The user of a rotary evaporator sets how far its lift may sink, so that the flask never meets the bath's floor. We need the movable stop on which the carriage lands, 800 a year.

Datum: tower axis x 0, y 0. The stop sits inside the tower's back wall, whose inner face is at y 39.5 and which is 3.5 mm thick. A vertical slot, x 14.5 to 20, gives 100 mm of adjustment. The user sets and locks it from outside by hand, which gives about 500 N mm.

The carriage's rear edge reaches y 34, between x −6.75 and 19.25. A guide bar fills the space up to x 5 and y 29; a tower corner begins at x 32.

Should the winch drive on, its 800 N mm at 8.5 mm radius pulls 282 N through three falls. With the head's 60 N, less 130 N from the lifting spring, the stop sees about 210 N.

The stop is a clamp block: 25 × 12 × 16 mm, sawn from 6061-T6 bar and tapped M5 for a star knob's screw through the slot.

Its 25 mm of width bridges the 5.5 mm slot and bears on at least 7 mm of wall to each side. At 12 mm thick it reaches in to y 27.5, so the carriage's edge overlaps it by 6.5 mm, and it stays clear of the guide bar.

Fingers give the 500 N mm on a thumb screw with a 20 mm head. On a 32 mm star knob the same fingers give 500 × 32 / 20 = 800 N mm, which makes about 800 / (0.2 × 5) = 800 N of clamping. The carriage presses up to 12 mm in from the wall and tries to tip the block: 210 × 12 = 2,500 N mm. The screw sits 8 mm above the lower edge and resists with 800 × 8 = 6,400, so the block's height of 16 mm keeps it from tipping with a margin of 2.5.

At a friction of 0.2 on both faces of the wall, the grip is about 2 × 0.2 × 800 = 320 N, so the stop holds the 210 N at the motor's full pull. This is why I chose the star knob, which is bought with an M5 × 16 screw. The thumb screw would clamp with 500 N and grip with only 200 N, 10 N too little, and the stop could slip and let the flask down onto the bath's floor. The program shows only the block.

CAD program (build123d, mm):

```python
"""Depth stop."""

from build123d import *

GROOVE_W = 5.5
GROOVE_PITCH = 11.5
GROOVES = [k * GROOVE_PITCH for k in (-1.5, -0.5, 0.5, 1.5)]
SLOT_X = GROOVES[-1] - GROOVE_W / 2
DEPTH_BLOCK = (6.5, 31.5, 27.5, 39.5)
DEPTH_H = 16
Y = Vector(0, 1, 0)
SUBTRACT = Mode.SUBTRACT
PITCH = {3: 0.5, 4: 0.7, 5: 0.8, 6: 1, 12: 1.5}  # M12 is the fine thread of glands and plugs


def outline(points):
    """A face through (x, y), rounded corners (x, y, radius) and arcs (x, y, x between, y between)."""
    with BuildSketch() as sketch:
        with BuildLine():
            for a, b in zip(points[-1:] + points, points):
                ThreePointArc(a[:2], b[2:], b[:2]) if len(b) == 4 else Line(a[:2], b[:2])
        make_face()
        for x, y, radius in (p for p in points if len(p) == 3):
            fillet(sketch.vertices().sort_by_distance((x, y, 0))[0], radius)
    return sketch.sketch


def oblong(x0, x1, y0, y1, radius=None):
    return outline([(x, y, radius) if radius else (x, y) for x, y in ((x0, y0), (x1, y0), (x1, y1), (x0, y1))])


def slab(face, z0, z1, draft=0, edge=0, plane=Plane.XY):
    """The face, raised from z0 to z1 with draft and a rounded top edge."""
    with BuildPart() as part:
        extrude(Pos(0, 0, z0) * face, z1 - z0, taper=draft)
        if edge:
            fillet(part.faces().sort_by(Axis.Z)[-1].edges(), edge)
    return plane * part.part


def spun(profile):
    """A closed profile of (r, z), revolved about z."""
    with BuildPart() as part:
        revolve(Plane.XZ * outline(profile), Axis.Z)
    return part.part


def filled(profile):
    """An open profile, closed to the axis and revolved."""
    return spun([(0, profile[0][1])] * (profile[0][0] > 0) + profile + [(0, profile[-1][1])] * (profile[-1][0] > 0))


def facing(at, way):
    return Plane(tuple(at), z_dir=tuple(way)).location


def hole(at, along, d, depth, **more):
    return {"at": tuple(at), "along": tuple(along), "d": d, "depth": depth, **more}


def tapped(at, along, m, depth):
    return hole(at, along, m - PITCH[m], depth + 3 * PITCH[m], tap=m, tap_depth=depth)


def drill(holes):
    for h in holes:
        r, sunk = h.get("ream", h["d"]) / 2, h.get("countersink", 0) / 2
        mouth = [(r, -1)]
        if "tap" in h:
            mouth = [(h["tap"] / 2, -1), (h["tap"] / 2, h["tap_depth"]), (r, h["tap_depth"])]
        if sunk:
            mouth = [(sunk, -1), (sunk, 0), (r, sunk - r)]
        add(facing(h["at"], h["along"]) * filled(mouth + [(r, h["depth"]), (0, h["depth"] + 0.6 * r)]), mode=SUBTRACT)


DEPTH_X = SLOT_X + GROOVE_W / 2
DEPTH_HOLE = [tapped((DEPTH_X, DEPTH_BLOCK[3], 0), -Y, 5, 14.5)]  # for a star knob 32 across, M5x16

with BuildPart() as part:
    add(slab(oblong(*DEPTH_BLOCK, 1), -DEPTH_H / 2, DEPTH_H / 2))
    drill(DEPTH_HOLE)

result = part.part
```
